When a reclining wheelchair opens at the hip, its backrest must slide along the back frame so as not to drag on the skin. This part is the sliding member that carries the backrest.

Heights are from the hip hinge, with the part at its lowest; sideways positions are from the middle.

- Back frame: a flat plate with two plastic T-shaped guides at ±56 mm, between heights 140 and 290. Heads are 29.6 mm wide, necks 15.6. From the plate, a head spans 5.2 to 15.8 mm.
- Travel: about 72 mm.
- Moving link: an M10 shoulder screw enters from the right, at height 385, 9 mm in front of the plate.
- Backrest shell, in front: M5 at ±81, heights 190 and 400.
- Headrest and chest support, behind: M6 at 0 and ±81, heights 500 and 536.
- Room for thickness: 25 mm from the plate.
- Lying flat, the user bends it by about 100 N m above the guides.

1,000 a year; quiet, no grease near clothes.

Two straight T-grooves running the full length call for an extrusion: one die gives both, in line, and each piece is then only sawn, drilled and tapped. It is 6063-T6, anodised, so that the plastic guides run on a hard surface.

The section is 180 mm wide and 19 mm deep, and runs 1 mm off the plate. The grooves are 30 mm wide at the head and 16 at the neck, giving the guides 0.2 mm of play on each side. Lips and front wall are 4 mm thick.

Solid ribs stand where screws go: 19 mm wide at the edges and 16 mm in the middle. Their full depth gives the M5 and M6 threads 19 mm of length. The right-hand edge rib takes the link's M10 thread from the side. Between them, open pockets save metal.

The section resists bending with about 5,900 mm³, so 100 N m causes 17 MPa. The length is 475 mm, from height 75 to 550, which keeps at least 143 mm of each guide in its groove at the top of the travel.

CAD program (build123d, mm):

```python
"""Back slide, at its lowest. Origin on the hip hinge; x: the user's left, y: rear, z: up. The plate's front face lies at y = PAN_Y."""

import math
from functools import cache
from build123d import *

PAN_Y = 52
SLIDE_W, SLIDE_T, SLIDE_Z, SLIDE_RIB_X, SLIDE_GAP = 180, 20, (75, 550), 81, 1  # the backrest slides on two T-blocks
BLOCK_X = 56
T_SLOT = (30, 16, 5, 16)
SLIDE_PIN = (43, 385)
SHELL_SCREW_ZS, HEADREST_SCREW_ZS = (190, 400), (500, 536)
THROUGH = 1000
FRONT = Plane(origin=(0, 0, 0), x_dir=(1, 0, 0), z_dir=(0, -1, 0))  # x, z; looks forward


def cornered(corners):
    """A polygon through corners (x, y) or (x, y, radius)."""
    stops = []
    for k, corner in enumerate(corners):
        here, before, after = (Vector(*p[:2]) for p in (corner, corners[k - 1], corners[(k + 1) % len(corners)]))
        if len(corner) == 2 or not corner[2]:
            stops.append([here])
            continue
        u, v = (before - here).normalized(), (after - here).normalized()
        half, r = math.acos(u.dot(v)) / 2, corner[2]
        stops.append([here + u * r / math.tan(half), here + (u + v).normalized() * (r / math.sin(half) - r), here + v * r / math.tan(half)])
    edges = []
    for stop, following in zip(stops, stops[1:] + stops[:1]):
        if len(stop) == 3:
            edges.append(Edge.make_three_point_arc(*stop))
        if (stop[-1] - following[0]).length > 1e-6:
            edges.append(Edge.make_line(stop[-1], following[0]))
    face = Face(Wire(edges))
    return face if face.normal_at().Z > 0 else -face


def both(half):
    """A symmetric outline from its half at +x."""
    return half + [(-p[0], *p[1:]) for p in reversed(half) if p[0]]


def holes(d, spots, plane=Plane.XY, depth=THROUGH):
    with Locations([plane.location * Pos(*spot) for spot in spots]):
        Hole(d / 2, depth)


def prism(face, plane, start, end, mode=Mode.ADD):
    """The face, laid on plane and extruded from start to end along its normal."""
    extrude(plane.offset(start).location * face, end - start, dir=plane.z_dir, mode=mode)


SHELL_SCREWS = [(s * SLIDE_RIB_X, z) for s in (-1, 1) for z in SHELL_SCREW_ZS]
HOOP_SCREWS = [(s * SLIDE_RIB_X, z) for s in (-1, 1) for z in HEADREST_SCREW_ZS]
SLIDE_REAR = PAN_Y - SLIDE_GAP


def t_section(play):
    """Half of the T about its middle line, from the head's face to the lips."""
    head, neck, lips, floor = T_SLOT
    return [(head / 2 - play, PAN_Y - floor + play), (head / 2 - play, PAN_Y - lips - play), (neck / 2 - play, PAN_Y - lips - play)]


@cache
def make_back_slide():
    y, x = PAN_Y - SLIDE_T, SLIDE_W / 2
    groove = [*t_section(0), (T_SLOT[1] / 2, SLIDE_REAR)]
    web = BLOCK_X - T_SLOT[0] / 2 - 4
    half = [(x, y, 1), (x, SLIDE_REAR, 1), *((BLOCK_X + a, b) for a, b in reversed(groove)), *((BLOCK_X - a, b) for a, b in groove),
            (web, SLIDE_REAR, 1), (web, y + 4, 2), (8, y + 4, 2), (8, SLIDE_REAR, 1)]
    with BuildPart() as slide:
        prism(cornered(both(half)), Plane.XY, *SLIDE_Z)
        holes(6, HOOP_SCREWS + [(0, z) for z in HEADREST_SCREW_ZS], FRONT)
        holes(5, SHELL_SCREWS, FRONT)
        holes(10, [SLIDE_PIN], Plane.YZ.offset(-x), x - BLOCK_X - T_SLOT[0] / 2)
    return slide.part


result = make_back_slide()
```
